The operator's panel of a machine tending cart spans two bridge legs, which lie from 320 to 400 mm either side of its middle with their front faces 13 mm behind the panel's face; it is 226 high, up to the bridge's top sheet, and the body below is 804 wide. It holds a touch screen with a 192 x 138 cut-out and a trim of 211 x 162, and three push buttons, start, pause and emergency stop, each with a 22.3 hole and a 34 mm head. A steel rib, 6 mm high, runs from leg to leg against its back, centred 13 above the lower edge, to take a 250 N slap on the stop button; coolant mist and gloved hands are normal, and 100 panels are made a year.

At 100 a year a laser-cut and folded sheet needs no tool of its own, so the panel is 1.5 mm DC01, to be powder coated. It forms a shallow pan, 800 x 226. All four edges fold back 13 mm, which stiffens them and brings their ends level with the legs' front faces for welding: the lower and side lips to the legs, the upper one to the front edge of the bridge's top sheet, which lies on the legs. The lips stop 1 mm short at each end, so that the corners can fold freely.

The screen sits 25 left of the middle and 120 up. The buttons stand in one column 108 to the right, 69 apart. Between a button's head and the screen's trim there is 10.5 mm, enough to keep the two apart.

The stop button is the lowest, 47 above the lower edge. That puts it 34 from the rib's centre, the nearest of the three, so most of a slap goes into the rib and on to the legs, not into the wide sheet around the screen.

The model, in FreeCAD:

```python
"""Fascia. A shallow pan that faces +z."""

import FreeCAD as App
import Part
from FreeCAD import Vector

SHEET = 1.5
HALF_W = 402
FASCIA_H = 226
FASCIA_Y = -510
LEG_Y = (-497, -387)
SCREEN_AT = (-25, 120)
SCREEN_CUT = (192, 138)
BUTTON_X, BUTTON_Z, BUTTON_HOLE = 108, (185, 116, 47), 22.3  # IEC 60947-5-1, 22 mm
Z = Vector(0, 0, 1)


def outline(points):
    return Part.Face(Part.makePolygon(points + points[:1]))


def lip(start, end, inward, t, angle, width):
    """Folds a flange. Start to end runs along the outer face's edge, with the sheet on its right as seen from inward."""
    along = end - start
    outward = inward.cross(along).normalize()
    bend = start + inward * (2 * t)
    root = outline([start, end, end + inward * t, start + inward * t])
    fold = root.revolve(bend, along, angle)
    leaf = outline([start, end, end + outward * width, start + outward * width])
    leaf = leaf.extrude(inward * t).rotated(bend, along, angle)
    return fold.fuse(leaf)


x, low, high = HALF_W - 2 * SHEET - 2, 2 * SHEET, FASCIA_H - 2 * SHEET
corners = [Vector(-x, low, 0), Vector(x, low, 0), Vector(x, high, 0), Vector(-x, high, 0)]
fascia = outline(corners).extrude(Z * -SHEET)

screen = Part.makeBox(
    SCREEN_CUT[0], SCREEN_CUT[1], SHEET + 2,
    Vector(SCREEN_AT[0] - SCREEN_CUT[0] / 2, SCREEN_AT[1] - SCREEN_CUT[1] / 2, -SHEET - 1),
)
buttons = [Part.makeCylinder(BUTTON_HOLE / 2, SHEET + 2, Vector(BUTTON_X, z, -SHEET - 1)) for z in BUTTON_Z]
for tool in [screen] + buttons:
    fascia = fascia.cut(tool)

lips = []
for a, b in zip(corners, corners[1:] + corners[:1]):
    relief = (b - a).normalize()
    lips.append(lip(a + relief, b - relief, -Z, SHEET, 90, LEG_Y[0] - FASCIA_Y - 2 * SHEET))

result = fascia.multiFuse(lips).removeSplitter()
Part.show(result)
```
